In a toy robot's neck, an acetal gear drives an upright axle through this hub and has to slip at about 0.24 N m, at most 0.33, when a child holds the head. Heights count from the axle's 5.4 mm collar: the cross axle, of PA6-GF30, measures 4.6 mm over its tips with 1.9 mm arms, one of which points straight ahead when the head does, the gear turns between 0.1 and 5.5 mm on a 14.2 mm bore, and its two opposed spring noses, with 45 degree flanks and 0.4 mm tips, rest at 6.26 mm radius. A fixed roof lies at 20 mm, and from it two ribs hang down to 11.9 mm, at 8.6 to 10.6 mm radius, with faces 3 mm beyond the radial lines at 47 degrees either side of straight ahead, where the hub must stop. The head, keyed to the axle 60 mm up, has a stop of its own at 52 degrees; 20,000 a year.

PA6 runs well against an acetal gear and takes the clicks of the noses, and injection moulding forms every feature in one shot.

The gear turns on a 14 mm drum with twelve notches, 0.7 mm deep with 45 degree flanks. The number is even, so both noses drop in together. The notch floors lie at 6.3 mm radius, which leaves the noses slightly loaded at rest.

A 1.6 mm flange at 5.7 mm keeps the gear on. From it rises a lug 6 mm wide and 2 mm thick, which meets the ribs flat at 47 degrees. It ends at 15.5 mm, so it overlaps them by 3.6 mm. At 0.24 N m it takes 25 N, 6.4 mm above the flange: 160 N mm over 12 mm³ is 13 MPa, or 18 at the highest slip. A hand that turns the head bypasses the clutch, but the axle twists by the 5 degrees to the head's own stop at about 0.1 N m; with the gear pushing the same way at 0.33, that makes 24 MPa.

A 7.4 mm neck reaches to 0.2 mm below the roof, so the hub cannot climb the axle. The bore is a cross over the lowest 5.8 mm, grips the axle's tips in the middle of that length, and is round above. A ring-shaped groove from below keeps the drum's walls even.

The model, in build123d:

```python
"""Clutch hub."""

import math
from functools import cache
from build123d import *

PITCH = 8
BEAM = 7.8
HALF = BEAM / 2
HOLE = 4.8
GRIP, SLIT = 0.04, 1.2  # the elastic overlap, on the diameter, of the axle's tips; the mean width of the ring-shaped groove
AXLE_D, AXLE_ARM = 4.6, 1.9  # the running clearance comes off the axle
CROSS_ARM, CROSS_L, LEAD_IN = AXLE_ARM + 0.06, 5.8, 0.8
BUSH_D = 7.2
WALL = 1.6
DRAFT = 0.7
SLOPE = math.tan(math.radians(DRAFT))
DRUM_D = 39
BELT_BEND_D = DRUM_D - 1.4  # drums and belt of the robot's tracks, from which its heights are built up; not the clutch's drum
BELT_T = 1.4
RIB_H = 0.8
AXLE_Z = BELT_BEND_D / 2 + BELT_T + RIB_H
TOP_Z = AXLE_Z + 5 * PITCH
GEAR_MODULE = 1
GEAR_TEETH = (12, 36)
GEAR_W = 5.4
DRIVE_Z = TOP_Z + GEAR_MODULE * sum(GEAR_TEETH) / 2
HIP_Z = DRIVE_Z + 2 * PITCH
RAIL_LOW = HIP_Z + 3 * PITCH
RAIL_HOLES = 11
RAIL_HIGH = RAIL_LOW + (RAIL_HOLES - 1) * PITCH
SHOULDER_Z = RAIL_HIGH + 2 * PITCH
HOME_RADII = (8.6, 10.6)
HOME_W = 6
HOME_TOP = 15.5
CLUTCH_R = 7
CLUTCH_NOTCHES = 12
CLUTCH_DEPTH = 0.7
Z = Vector(0, 0, 1)


def turned(*points):
    """A solid of revolution about z, from (radius, z) points."""
    with BuildPart() as solid:
        with BuildSketch(Plane.XZ):
            Polygon(*points, align=None)
        revolve(axis=Axis.Z)
    return solid.part


def post(d, root, tip):
    """A round post, or the core of a hole, d across at its tip and drafted toward its root."""
    return turned((0, root), (d / 2 + SLOPE * abs(tip - root), root), (d / 2, tip), (0, tip))


def prism(outline, start, end, taper=DRAFT):
    """An outline that stands at z = start and narrows toward z = end."""
    with BuildPart() as solid:
        with BuildSketch(Plane.XY.offset(start)):
            add(outline)
        extrude(amount=end - start, dir=Z)
        walls = [face for face in solid.faces() if abs(face.normal_at().Z) < 0.5]
        draft(walls, Plane((0, 0, start), z_dir=(0, 0, end - start)), taper)
    return solid.part


def cut_at(points, tool, rotation=(0, 0, 0)):
    with Locations(*points):
        add(tool, rotation=rotation, mode=Mode.SUBTRACT)


def cross(d, arm):
    with BuildSketch() as outline:
        Rectangle(d + 1, arm)
        Rectangle(arm, d + 1)
        Circle(d / 2, mode=Mode.INTERSECT)
    return outline.sketch


@cache
def cross_hole(above=10, below=10, length=CROSS_L):
    """Leads an axle in, grips its tips at z = 0, and is round and free beyond."""
    end, free, grip = length / 2, (HOLE + 0.1) / 2, (AXLE_D - GRIP) / 2
    with BuildPart() as tool:
        add(turned((0, -end), (free - 0.1, -end), (grip, -0.5), (grip, 0.5), (free - 0.1, end), (0, end)))
        extrude(cross(HOLE + 1, CROSS_ARM), end, both=True, mode=Mode.INTERSECT)
        for way, far in ((1, above), (-1, below)):
            mouth = [(0, end - LEAD_IN), (AXLE_ARM / 2, end - LEAD_IN), (free, end), (free + SLOPE * (far - end), far), (0, far)]
            add(turned(*((radius, way * z) for radius, z in mouth)))
    return tool.part


def detent(tip):
    """A nose or notch with flanks of 45 degrees, whose tip lies so far out along x."""
    return [(tip + 1.2, -1.4), (tip, -0.2), (tip, 0.2), (tip + 1.2, 1.4)]


def lug_sector(radii, wide, swing=0, play=0):
    """A stop lug that points to +y, swept so far each way."""
    near, far = radii
    with BuildSketch() as sector:
        for turn in {-swing, swing}:
            Rectangle(wide, 2 * far, turn, align=(Align.CENTER, Align.MIN))
        if swing:
            Polygon((0, 0), (2 * far * math.tan(math.radians(swing)), 2 * far), (-2 * far * math.tan(math.radians(swing)), 2 * far), align=None)
        Circle(far + play, mode=Mode.INTERSECT)
        Circle(near - play, mode=Mode.SUBTRACT)
    return sector.sketch


CLUTCH_FLANGE, CLUTCH_HUB_L = GEAR_W + 0.3, SHOULDER_Z - RAIL_HIGH + HALF - 0.1


@cache
def make_clutch_hub():
    """Sits on the neck axle's collar at z = 0, and reaches up to the fixed roof; its flange keeps the gear on, and carries the lug, which points straight ahead, to -y."""
    top, core = CLUTCH_FLANGE + WALL, BUSH_D / 2 + 0.2
    with BuildPart() as hub:
        with BuildSketch():
            Circle(CLUTCH_R)
            with PolarLocations(0, CLUTCH_NOTCHES):
                Polygon(*detent(CLUTCH_R - CLUTCH_DEPTH), align=None, mode=Mode.SUBTRACT)
        extrude(amount=CLUTCH_FLANGE)
        add([post(2 * HOME_RADII[1] + 0.4, CLUTCH_FLANGE, top), post(BUSH_D + 0.2, top, CLUTCH_HUB_L)])
        add(prism(lug_sector(HOME_RADII, HOME_W), top, HOME_TOP, 0.55), rotation=(0, 0, 180))
        add(turned((core, 0), (core + SLIT + 0.1, 0), (core + SLIT, CLUTCH_FLANGE - 1), (core + 0.1, CLUTCH_FLANGE - 1)), mode=Mode.SUBTRACT)
        cut_at([(0, 0, CROSS_L / 2)], cross_hole(CLUTCH_HUB_L))
    return hub.part


result = make_clutch_hub()
```
